At the right end of an indoor IP54 switch box, one wall must hold the door's latch and offer two spare M50 cable entries. It fits inside a folded shell, 395 mm high inside and 268 deep to the front of its rims, and continues those rims, 350 mm apart, as a 24 mm seat for the door gasket. The latch has an M22 body with flats 20 mm apart, must not turn in the wall, and sits at mid-height, 195 mm from the back. Its hook pulls up to 260 N, 60 mm inside the wall; a 60 mm wide steel strap behind the wall, centred on the latch, takes that moment. A moulded cover, hollow over 218 x 76 mm and centred on the latch, hides the entries. Its four 4.2 mm screws come from inside, 92 mm above and below the latch and 22 to either side. Yearly need: 500.

I make this wall from 1.5 mm DC01 sheet, laser cut, with one fold, welded into the shell and powder coated. The fold gives the 24 mm gasket seat. It is 349.6 mm long, so it fits between the shell's rims with 0.2 mm at each end.

The latch hole is a 22.7 mm circle cut to 20.5 across two flats. The flats stop the body turning when the key is worked, so no separate locking part is needed. The hook's moment is 260 x 60 = 15.6 Nm, too much to leave to thin sheet alone, and the strap behind carries it to the wall's edges.

The spare entries are 50.3 mm holes, 64 mm above and below the latch. There they stay inside the cover's hollow, and their edges stand about 9 mm clear of the strap. The cover's screw holes are 4.5 mm, with some 8 mm of steel left between each and the nearest entry.

CAD program (build123d, mm):

```python
"""Right wall."""

from math import radians, tan
from build123d import *

DOOR_H = 406
SHEET = 1.5
BOX_H = DOOR_H - 8
SIDE = BOX_H / 2 - SHEET
DEPTH = 268
RIM = 24
M4_HOLE = 4.5
PM = (-1, 1)
SPARE_Y = 64
SPARE_HOLE = 50.3
COVER_SCREWS = [(92 * i, 22 * j) for i in PM for j in PM]
LATCH_Z = 195
LATCH_M = 22
LATCH_FLATS = 20


def span(size, middle=0):
    return middle - size / 2, middle + size / 2


def pad(x, y, z, draft=0, r=0, blend=0, mode=Mode.ADD):
    """A rectangle extruded from z[0] to z[1], drafted that way; r rounds its corners, blend its far end."""
    with BuildPart(mode=Mode.PRIVATE) as feature:
        with BuildSketch() as outline:
            Rectangle(abs(x[1] - x[0]), abs(y[1] - y[0]))
            if r:
                fillet(outline.vertices(), r)
        extrude(amount=abs(z[1] - z[0]), taper=draft)
        if blend:
            fillet(feature.edges().group_by(Axis.Z)[-1], blend)
    add(Pos(sum(x) / 2, sum(y) / 2, z[0]) * Rot(180 * (z[1] < z[0]), 0, 0) * feature.part, mode=mode)


def pocket(x, y, z, draft=0, r=0, blend=0):
    pad(x, y, z, draft, r, blend, Mode.SUBTRACT)


def holes(d, places=((0, 0),), z=(-300, 300), plane=Plane.XY):
    with Locations(*[plane.location * Pos(x, y, sum(z) / 2) for x, y in places]):
        Cylinder(d / 2, abs(z[1] - z[0]), mode=Mode.SUBTRACT)


def folded(plane, points, t, width, r=None):
    """A strip bent along its middle line, with an inside radius of one thickness unless given."""
    points = [plane.from_local_coords(p) for p in points]
    with BuildLine() as path:
        here = points[0]
        for corner, following in zip(points[1:], points[2:]):
            into, out = (corner - here).normalized(), (following - corner).normalized()
            setback = ((r or t) + t / 2) * tan(radians(into.get_angle(out)) / 2)
            Line(here, corner - into * setback)
            here = corner + out * setback
            TangentArc(corner - into * setback, here, tangent=into)
        Line(here, points[-1])
    with BuildSketch(Plane(points[0], x_dir=plane.z_dir, z_dir=points[1] - points[0])) as section:
        Rectangle(width, t)
    sweep(section.sketch, path.wire())


def end_wall():
    """Stands inside the shell, its outer face on x = 0 and its rim toward +x."""
    rim, relief = BOX_H - 2 * RIM - 0.4, DEPTH - 4
    with BuildPart() as wall:
        with BuildSketch(Plane.YZ):
            RectangleRounded(2 * SIDE, DEPTH - SHEET, SHEET, align=(Align.CENTER, Align.MIN))
        extrude(amount=SHEET)
        pocket((0, SHEET), span(rim + 2 * SHEET), (relief, DEPTH))
        folded(Plane.XZ, [(SHEET / 2, relief), (SHEET / 2, DEPTH - SHEET / 2), (RIM, DEPTH - SHEET / 2)], SHEET, rim)
    return wall.part


def latch_hole():
    """Two flats keep the latch from turning."""
    with BuildSketch(mode=Mode.PRIVATE) as hole:
        Circle(LATCH_M / 2 + 0.35)
        Rectangle(LATCH_FLATS + 0.5, 2 * LATCH_M, mode=Mode.INTERSECT)
    return hole.sketch


face = Plane.YZ.shift_origin((0, 0, LATCH_Z))
with BuildPart() as wall:
    add(end_wall())
    extrude(face * latch_hole(), SHEET, mode=Mode.SUBTRACT)
    holes(SPARE_HOLE, [(SPARE_Y * i, 0) for i in PM], plane=face)
    holes(M4_HOLE, COVER_SCREWS, plane=face)

result = wall.part
```
